- Grounds the left side of a drive carrier to the server's cage as the carrier slides in, rear end first.
- Datum: axis of the drive's front M3 screw, whose head clamps this part; mm.
- Plastic runner: a recess 1.7 deep. Round the screw it is 7 wide. From 9.65 to 27.65 ahead it is 10 high, centred 4.5 below the screw; from 14.85 ahead it is 3.0 deep and 12.6 high.
- Two pegs of 1.6, both 6.9 below the screw: one 1.65 ahead, one 2.35 behind.
- Cage wall: 0 to 0.5 outside the runner's face. Contact must hold over that whole range, and at least 2 points are wanted.
- The carrier goes in and out many times, so nothing may snag or take a set.
- One per carrier, 200,000 a year.

Contact over a moving gap calls for a spring, so this is a strip of hard 301 stainless, 0.2 thick, from a progressive die. Its bends cross the grain.

It lies flat in the recess on the two pegs; one locates and the other is staked. An ear 6 wide reaches up to the drive screw, which gives the ground path.

Two fingers, each 2.7 wide, point to the front. They rise at 15 degrees, so the cage edge meets a gentle ramp when the carrier goes in. The tips fold back inward at 41 degrees, so nothing snags when it comes out.

Free, the crests stand about 1.7 outside the runner's face, well past the 0.5 gap. Pressed flush, the tips swing to about 2.75 inside the runner's face; the deeper part of the recess ends at 3.0, so they clear its floor by about 0.25. I estimate up to 670 MPa, against a yield of about 965. Set is still to be tested.

That clearance sets the ramps' angle and the tips' last straight of 2.8. With 17 degrees and 3.1, the crests stand 2.1 out, but the tips need a depth of 3.1 and strike the floor in the last 0.1 of travel. The stress is then up to 840 MPa for a free tip, and about 100 more once it strikes.

The part in FreeCAD (millimetres):

```python
"""Side fingers. Two contact fingers; the drive's front screw grounds their ear.

The origin lies on the recess floor, 29.65 ahead of that screw's axis and 4.5 below it.
-x points out of the recess, -y to the carrier's front, +z up.
"""

import math

import FreeCAD as App
import Part
from FreeCAD import Vector

drive_l, drive_h, drive_front = 100.45, 15, 19.8
screw_ys = [drive_front + drive_l - s for s in (90.6, 14)]
screw_z = drive_h / 2 - 3
screw_hole = 3.4
peg_hole = 1.85
clip_pegs = [(28, -2.4), (32, -2.4)]  # the first only locates
strip_r = 0.8
clip_t, clip_y, clip_fork, clip_z, clip_ear = 0.2, 34.5, 26, (1.8, 4.5), (6, 7.3)
clip = [(9, -15, strip_r), (12.2, 56, strip_r), (2.8, 0, 0)]  # pressed flush, the tips clear the recess floor


def bent(start, heading, steps, t):
    """The two sides of a bent strip, from the start of its middle line.

    Each straight gives its end point, each bend its middle and end points.
    """
    (x, y), a = start, math.radians(heading)
    stations = [(x, y, a)]
    for straight, turn, r in steps:
        x, y = x + straight * math.cos(a), y + straight * math.sin(a)
        stations.append((x, y, a))
        if turn:
            bend = math.copysign(r + t / 2, turn)
            cx, cy = x - bend * math.sin(a), y + bend * math.cos(a)
            for _ in range(2):
                a += math.radians(turn / 2)
                x, y = cx + bend * math.sin(a), cy - bend * math.cos(a)
                stations.append((x, y, a))
    return [
        [Vector(x - s * math.sin(a), y + s * math.cos(a), 0) for x, y, a in stations]
        for s in (t / 2, -t / 2)
    ]


left, right = bent((-clip_t / 2, clip_y), -90, clip, clip_t)

outline = [
    Part.LineSegment(left[0], left[1]),
    Part.Arc(left[1], left[2], left[3]),
    Part.LineSegment(left[3], left[4]),
    Part.Arc(left[4], left[5], left[6]),
    Part.LineSegment(left[6], left[7]),
    Part.LineSegment(left[7], right[7]),
    Part.LineSegment(right[7], right[6]),
    Part.Arc(right[6], right[5], right[4]),
    Part.LineSegment(right[4], right[3]),
    Part.Arc(right[3], right[2], right[1]),
    Part.LineSegment(right[1], right[0]),
    Part.LineSegment(right[0], left[0]),
]
profile = Part.Face(Part.Wire([curve.toShape() for curve in outline]))
profile.translate(Vector(0, 0, -clip_z[1]))
fork = profile.extrude(Vector(0, 0, 2 * clip_z[1]))

slot = Part.makeBox(10, clip_fork, 2 * clip_z[0], Vector(-10, 0, -clip_z[0]))
ear = Part.makeBox(
    clip_t, clip_ear[0], clip_ear[1], Vector(-clip_t, screw_ys[0] - clip_ear[0] / 2, 0)
)
ear = ear.makeFillet(
    1, [e for e in ear.Edges if abs(e.tangentAt(e.FirstParameter).x) > 0.9]
)
fork = fork.cut(slot).fuse(ear).removeSplitter()

for places, d in (([(screw_ys[0], screw_z)], screw_hole), (clip_pegs, peg_hole)):
    for y, z in places:
        fork = fork.cut(Part.makeCylinder(d / 2, clip_t, Vector(0, y, z), Vector(-1, 0, 0)))

result = fork
Part.show(result)
```
